We're adding a trailing brush to a pool robot, and it must not lift the wheels. This piece joins the brush head to the clip that hangs on the robot. Heights are from the pool floor; y = 0 is the inner face of the clip's skirt, outward positive.

The clip is ABS and 54 mm wide. It has a downward step at z 57, 2.8 mm deep behind the skirt; the skirt hangs to z 53.6, and to 49.5 in the middle. The head, also ABS, is 110 wide, 19 long and 6.5 thick. The middle of its near edge is at y 7, z 25.2, and it slopes down outward at 26°. Its underside has a pocket 4.25 mm deep and 105 wide, open 61 mm wide at the near edge. The 36 mm bristles should just touch the floor.

The head must be able to swing 15° over a fold in the liner and come back. Chlorine, sun, 60,000 a year.

A hinge would add a pin and a spring, so a rubber strap does both jobs. It is TPE in a grade that bonds to ABS, injection moulded over clip and head in one shot with the curve it has in use. Unloaded, it therefore holds the bristles at the floor.

The strap is 2 mm thick, 54 mm wide at the clip and 51 at its waist, which makes it soft in bending but stiff against twisting. It hangs almost straight from the step at z 57 to about z 34 and then turns into the head. At a modulus near 10 MPa, with at least 21 mm of free length and the bristles' tips 55 mm out, it gives at most (10 × 51 × 2³ / 12) / (21 × 55²) = 0.005 N per mm, too little to unload a wheel; that is to be tested with the final grade.

At the top it bonds to the step and to the skirt's back. Below, it widens to 61 mm and fills the head's pocket, so the joint has far more area than the strap's own edge.

CAD program (CadQuery, mm):

```python
"""Brush neck. A rubber strap, moulded onto clip and head with the curve that it has in use; the bristles just touch the floor, and give way to it.

z = 0 is the pool floor. The inner face of the clip's skirt is at y = -173 here, and outward is -y."""

import math
import cadquery as cq

DRAFT = 1
BRACKET_W = 54
BRACKET_Z = (57, 70)
BRUSH_AT, BRUSH_SLOPE, BRUSH_W, BRUSH_L, BRUSH_T = (0, -180, 25.2), 26, 110, 19, 6.5
CLIP_EDGE = 53.6
STRAP_Y = -173
STRAP_T = 2
STRAP_KNEE = 6.7
STRAP_HALF = (BRACKET_W / 2, 25.3, 30.5)
TUFT_ROOT = 5.5


def lean(height, draft=DRAFT):
    return abs(height) * math.tan(math.radians(draft))


def polar(radius, angle):
    return radius * math.cos(math.radians(angle)), radius * math.sin(math.radians(angle))


def both(half):
    """The whole of an outline, or of a set of places, that is symmetric about x = 0."""
    return [*half, *[(-p[0], *p[1:]) for p in reversed(half) if p[0]]]


def oblong(w, h, r=0, x=0, y=0):
    return [(x + i * w / 2, y + j * h / 2, r) for i, j in ((1, 1), (-1, 1), (-1, -1), (1, -1))]


def outline(corners, at, inset=0):
    """A closed wire on the workplane through the corners, each rounded by its radius; inset moves every side inward."""
    points = [cq.Vector(u, v) for u, v, _ in corners]
    hand = math.copysign(1, sum(a.cross(b).z for a, b in zip(points, points[1:] + points[:1])))
    wire = at
    for k, (point, (_, _, radius)) in enumerate(zip(points, corners)):
        come, go = (point - points[k - 1]).normalized(), (points[(k + 1) % len(points)] - point).normalized()
        turn = math.atan2(come.cross(go).z, come.dot(go))
        side = come + go
        point = point + cq.Vector(-side.y, side.x) * (hand * inset / (1 + come.dot(go)))
        leg = bulge = 0
        if radius:
            radius = max(radius - inset * hand * math.copysign(1, turn), 0.3)
            leg, bulge = radius * math.tan(abs(turn) / 2), radius * (1 / math.cos(turn / 2) - 1)
        start = point - come * leg
        wire = wire.lineTo(start.x, start.y) if k else wire.moveTo(start.x, start.y)
        if radius:
            middle, end = point + (go - come).normalized() * bulge, point + go * leg
            wire = wire.threePointArc((middle.x, middle.y), (end.x, end.y))
    return wire.close()


def drafted(corners, start, end, draft=DRAFT, inset=0):
    """A prism on the brush plane that narrows by its draft from start to end."""
    sections = [(start, inset), (end, inset + lean(end - start, draft))]
    wires = [outline(corners, cq.Workplane(BRUSH_PLANE).workplane(offset=z), i).val() for z, i in sections]
    return cq.Solid.makeLoft(wires, True)


def slab(corners, at, half):
    """A profile extruded to both sides of its plane."""
    return outline(corners, at).extrude(half, both=True)


BRUSH_PLANE = cq.Plane(origin=BRUSH_AT, xDir=(1, 0, 0), normal=(0, *polar(1, 90 + BRUSH_SLOPE)))
BRUSH_PLAN = both([(STRAP_HALF[2] + 2.5, 0, 2), (41, -4.5, 20), (BRUSH_W / 2, -6, 1.5), (BRUSH_W / 2, -BRUSH_L, 1.5)])


def on_brush(s, n, r=0):
    """The side view of a point that lies s down the brush and n in front of it."""
    point = BRUSH_PLANE.toWorldCoords((0, -s, n))
    return point.y, point.z, r


STRAP_FRONT, STRAP_BACK = (on_brush(side * 0.6 - STRAP_KNEE, side * STRAP_T / 2, 10 - side * STRAP_T / 2) for side in (1, -1))
GATE_PAD = on_brush(BRUSH_L - TUFT_ROOT - 3.6, -BRUSH_T / 2)  # under the neck's fill
GUSSET = [on_brush(1, -BRUSH_T / 2), on_brush(0, -BRUSH_T / 2), on_brush(-BRUSH_T / 2, 0), on_brush(1, 0)]  # under the neck's foot


def brush_pocket():
    """The hollow under the head, which the neck fills.."""
    back = -BRUSH_T / 2
    return (
        cq.Workplane(obj=drafted(BRUSH_PLAN, back, STRAP_T / 2, DRAFT, 2.2))
        .union(cq.Workplane(obj=drafted(oblong(2 * STRAP_HALF[2], 4, 0, 0, -2), back, STRAP_T / 2)))
        .cut(cq.Workplane(obj=drafted(oblong(200, 2 * (TUFT_ROOT + 1.2), 0, 0, -BRUSH_L), -back, back)))
    )


top, (clip, waist, head) = BRACKET_Z[0], STRAP_HALF
strap = slab(
    [(STRAP_Y, top, 0), STRAP_FRONT, on_brush(1, STRAP_T / 2), on_brush(1, -STRAP_T / 2), STRAP_BACK, (STRAP_Y + STRAP_T, top, 0)],
    cq.Workplane("YZ"),
    head,
)
front_view = slab(
    both([(clip, top + 1, 0), (clip, CLIP_EDGE, 0), (waist, 35, 14), (head - 0.2, BRUSH_AT[2] + 1, 0), (head - 0.2, 0, 0)]),
    cq.Workplane("XZ", origin=(0, STRAP_Y, 0)),
    20,
)
gate_pad = cq.Solid.makeCone(2 - lean(2.6, 3), 2, 2.6, cq.Vector(0, GATE_PAD[0], GATE_PAD[1] - 1.3))

neck = (
    strap
    .union(slab(GUSSET, cq.Workplane("YZ"), head))
    .intersect(front_view)
    .union(brush_pocket())
    .union(cq.Workplane(obj=gate_pad))
)

result = neck
```
